Below the air passage of a lubricator, one carrier has to hold a rubber flap with its gasket, the valve that feeds air to the oil bowl and the valve through which oil rises. Places are counted from the bowl's axis, and air flows toward +x; the bowl's mouth, 48 mm wide inside, comes up round the carrier. It is fixed from below by M3 screws at (−3.5, −12.2), (−13.5, 12) and (14.8, 12) to a flat ceiling, with the gasket's lands squeezed from 1.6 to 1.3 mm; the air valve is a 4 mm ball on a spring 2.5 mm across at (−17.2, 0), the oil valve a 3 mm ball at (10.2, 7.5) above a soft tube of 4 mm bore, and a 10 mm filling hole at (−12.4, −17.5) stays free. The flap's downstream face is at x −11.2 and should bend from 10.8 mm above the carrier. When the bowl is opened for refilling under 1.0 MPa, the air valve must shut by itself and the 12.5 x 17 mm chamber above pushes down with 210 N. Plan for 100,000 a year.

So many small functions in one place suit a moulding, and acetal stands oil and gives smooth ball seats. The plate is 2.5 mm thick, with crossed ribs 4.5 mm deep against the 210 N.

Three collars, 1.3 mm high, meet the ceiling and take the screws' force, so the gasket is never crushed. A rib of 2 x 9 mm rises 10.8 mm behind the flap and sets where it bends.

The air ball runs in a bore only 0.15 mm larger all round. That ring, about 2 mm², is narrower than the 2 mm outlet below, so a rush of air drives the ball down on its cone. A small notch in the cone bleeds air afterwards, fills the bowl again and lets the spring lift the ball.

The oil ball rests on a cone above a 2 mm hole and keeps oil from running back. Its nipple ends in a 4.7 mm barb, on which the tube holds by itself.

CAD program (CadQuery, mm):

```python
"""Flap holder. z = 0 is the upper face of its plate.

CEILING, FLAP_ROOT and HOLDER_Z are heights from the air passage's axis; only their differences shape the part.
"""

from math import radians, tan
import cadquery as cq

CEILING = -16
FILL_AT = (-12.4, -17.5)
FILL_THREAD = 10
FLAP_X = -11.2
FLAP_ROOT = -6.5
HOLDER_Z = -17.3
HOLDER_T = 2.5
HOLDER_SCREWS = [(-3.5, -12.2), (-13.5, 12), (14.8, 12)]
AIR_AT, OIL_AT = (-17.2, 0), (10.2, 7.5)  # ball valves


def slope(degrees):
    return tan(radians(degrees))


def spin(*points, at):
    """Revolves an outline of (radius, height) about the vertical through at."""
    return cq.Workplane("XZ", origin=(*at, 0)).polyline(points).close().revolve(360, (0, 0, 0), (0, 1, 0))


base = cq.Workplane("XY", origin=(0, 0, -HOLDER_T))
holder = (
    cq.Workplane("XY", origin=(-3.5, 0, -HOLDER_T))
    .box(36.5, 31, HOLDER_T, centered=(True, True, False))
    .edges("|Z")
    .fillet(8)
    .union(base.pushPoints(HOLDER_SCREWS[-1:]).circle(4.5).extrude(HOLDER_T))
    .cut(base.pushPoints([FILL_AT]).circle(FILL_THREAD / 2).extrude(HOLDER_T))
)

# collars that take the screws' force
holder = holder.union(cq.Workplane("XY").pushPoints(HOLDER_SCREWS).circle(2.6).extrude(CEILING - HOLDER_Z))
holder = holder.cut(base.pushPoints(HOLDER_SCREWS).circle(3.3 / 2).extrude(HOLDER_T + CEILING - HOLDER_Z))

for ribs, size in (([(-2, -3.2), (-2, 3.2)], (30, 1.6)), ([(-8.5, 0), (1.5, 0)], (1.6, 26))):
    holder = holder.union(base.pushPoints(ribs).rect(*size).extrude(-4.5, taper=1))

# the flap bends over this rib
holder = holder.union(
    cq.Workplane("XY").center(FLAP_X + 1, 0).rect(2, 9).extrude(FLAP_ROOT - HOLDER_Z, taper=0.6)
)

holder = holder.union(
    spin((0, -HOLDER_T), (3.7, -HOLDER_T), (3.7 - (9 - HOLDER_T) * slope(4), -9), (0, -9), at=AIR_AT)
)
# the gap round the ball is the narrowest place, so that a rush of air shuts it
holder = holder.cut(
    spin((0, 0), (2.17, 0), (2.14, -3.35), (1.5, -4), (1.45, -7.5), (1, -7.5), (1, -9), (0, -9), at=AIR_AT)
)
# bleed notch: refills the bowl once the plug is back, which frees the ball
holder = holder.cut(cq.Workplane("XY", origin=(AIR_AT[0] - 1.5, AIR_AT[1], -3.5)).box(0.8, 0.4, 2))

# barbed for the tube
holder = holder.union(
    spin(
        (0, -HOLDER_T), (3.3, -HOLDER_T), (3.2, -5), (2.15, -5),
        (2.15, -8.3), (2.35, -8.5), (1.95, -12), (0, -12),
        at=OIL_AT,
    )
)
holder = holder.cut(
    spin((0, 0), (1.95, 0), (1.9, -2.6), (1.05, -3.45), (0.95, -12), (0, -12), at=OIL_AT)
)

result = holder
```
